This worm raises a drill press table when a hand crank turns it, and must hold the table still when the hand lets go. Measured from the bracket's thrust face, its shaft runs outward through a 14 mm bore 23 mm long. The crank's hub starts at 23.2 mm, also with a 14 mm bore, and its M6 set screw presses at 33.2 mm. Inward, a 20-tooth gear of module 1.5 and 4.5° right-hand helix has its axis 11.1 mm from the face and 24.55 mm from the worm's axis; the room there is at least 23 mm across, and a rack's teeth pass 24.6 mm from the face. Table and work push the worm against the thrust face with 240 N, or about 1,240 N if someone drills with the table clamp slack. It runs greased, among chips; 5,000 a year.

Holding without a brake means a lead angle below the friction angle of greased steel, about 5.7°. A single thread with 4.73 mm lead on a 19 mm pitch diameter gives 4.5°, which also matches the gear's helix.

Worm and shaft are one piece, turned from C45. The thread is 22 mm across, at least 0.5 mm clear of its room all round, and 23 mm long, so it ends 1.6 mm short of the rack. Its end face is the thrust shoulder.

The shaft is 13.95 mm for a running fit and 43 mm long, which puts almost 20 mm inside the crank. A flat 17 mm long takes the set screw; it starts 3 mm outside the bearing bore, so the bearing stays round.

The free end is chamfered over its last 2 mm. At the shoulder the thread would run out to a thin, sharp edge, so it is milled back 1.7 mm over 120°.

CAD program (FreeCAD, mm):

```python
"""Worm. Single start, right hand; its shoulder lies on z = 0 and its shaft points to +z."""

import math
import FreeCAD as App
import Part
from FreeCAD import Vector

PLAY = 0.05  # running fit, off the shaft
EDGE = 0.5
MODULE, PRESSURE_ANGLE, BACKLASH = 1.5, 20, 0.12
COLUMN_D = 59.5
RACK_T = 8.5
RACK_BACK = COLUMN_D / 2 + 0.1
WORM_D = 19
LIFT_TEETH = 20
LIFT_HELIX = 4.5
LIFT_PITCH = math.pi * MODULE / math.cos(math.radians(LIFT_HELIX))
LIFT_R = LIFT_TEETH * LIFT_PITCH / (2 * math.pi)
LIFT_Y = -(RACK_BACK + RACK_T - MODULE + LIFT_R)
WORM_FLAT_L, WORM_CHAMFER = 17, 2
WORM_TRIM, WORM_TRIM_DEPTH, WORM_TRIM_D = 120, 1.7, 11.113  # the thread's thin end at the shoulder is cut away: degrees, depth, cutter
WORM_SHOULDER, WORM_L, WORM_SHAFT_D, WORM_SHAFT_L, WORM_FLAT = -63, 23, 14, 43, 6
CRANK_ANGLE = -65
ORIGIN, AXIS = Vector(0, 0, 0), Vector(0, 0, 1)


def tan(angle):
    return math.tan(math.radians(angle))


def about(middle, size):
    return middle - size / 2, middle + size / 2


def polar(radius, angle, z=0):
    return Vector(radius * math.cos(math.radians(angle)), radius * math.sin(math.radians(angle)), z)


def arc_slot(radii, start, sweep, z):
    """A slot with round ends along an arc about z."""
    inner, outer = radii
    middle, r = (inner + outer) / 2, (outer - inner) / 2
    end = start + sweep
    arcs = [
        Part.Arc(polar(outer, start, z), polar(outer, start + sweep / 2, z), polar(outer, end, z)),
        Part.Arc(polar(outer, end, z), polar(middle, end, z) + polar(r, end + 90), polar(inner, end, z)),
        Part.Arc(polar(inner, end, z), polar(inner, start + sweep / 2, z), polar(inner, start, z)),
        Part.Arc(polar(inner, start, z), polar(middle, start, z) + polar(r, start - 90), polar(outer, start, z)),
    ]
    return Part.Face(Part.Wire([a.toShape() for a in arcs]))


def rack_gap(line):
    """Outline of a tooth gap that opens toward +x, with its pitch line at x = line and its middle at z = 0."""
    half = math.pi * MODULE / 4 + BACKLASH / 2
    root, top = -1.25 * MODULE, 1.1 * MODULE
    points = [Vector(line + u, 0, side * (half + u * tan(PRESSURE_ANGLE))) for u, side in ((root, -1), (top, -1), (top, 1), (root, 1))]
    return Part.makePolygon(points + points[:1])


def turned(points):
    """Revolves (radius, z) about z."""
    points = [Vector(0, r, z) for r, z in points]
    return Part.Face(Part.makePolygon(points + points[:1])).revolve(ORIGIN, AXIS, 360)


WORM_ROOT_R, WORM_ROOT_W, WORM_MESH = WORM_D / 2 - 1.25 * MODULE, math.pi * MODULE / 2 + BACKLASH - 2.5 * MODULE * tan(PRESSURE_ANGLE), WORM_SHOULDER - LIFT_Y
WORM_TRIM_R, WORM_RUN_OUT = WORM_ROOT_R + WORM_TRIM_D / 2 + 2 * PLAY, -360 * (WORM_MESH + WORM_ROOT_W / 2) / LIFT_PITCH % 360  # the angle at which the thread's root meets the shoulder

tip, shaft = WORM_D / 2 + MODULE, (WORM_SHAFT_D - PLAY) / 2
worm = turned([
    (0, -WORM_L),
    (WORM_ROOT_R - EDGE, -WORM_L),
    (tip, WORM_CHAMFER - WORM_L),
    (tip, 0),
    (shaft, 0),
    (shaft, WORM_SHAFT_L - EDGE),
    (shaft - EDGE, WORM_SHAFT_L),
    (0, WORM_SHAFT_L),
])

# the thread's gap starts below the worm and ends above its shoulder
lead = Part.Wire(Part.makeLongHelix(LIFT_PITCH, 6 * LIFT_PITCH, WORM_D / 2, 0).Edges)
thread = lead.makePipeShell([rack_gap(WORM_D / 2)], True, True)
if thread.Volume < 0:
    thread.reverse()
worm = worm.cut(thread.translated(Vector(0, 0, WORM_MESH - 3 * LIFT_PITCH)))

trim = arc_slot(about(WORM_TRIM_R, WORM_TRIM_D), WORM_RUN_OUT - WORM_TRIM, WORM_TRIM, -WORM_TRIM_DEPTH)
worm = worm.cut(trim.extrude(Vector(0, 0, 2 * WORM_TRIM_DEPTH)))

flat = Part.makeBox(tip - WORM_FLAT, WORM_SHAFT_D, WORM_FLAT_L, Vector(WORM_FLAT, -WORM_SHAFT_D / 2, WORM_SHAFT_L - WORM_FLAT_L))
worm = worm.cut(flat.rotated(ORIGIN, AXIS, CRANK_ANGLE))

result = worm
Part.show(result)
```
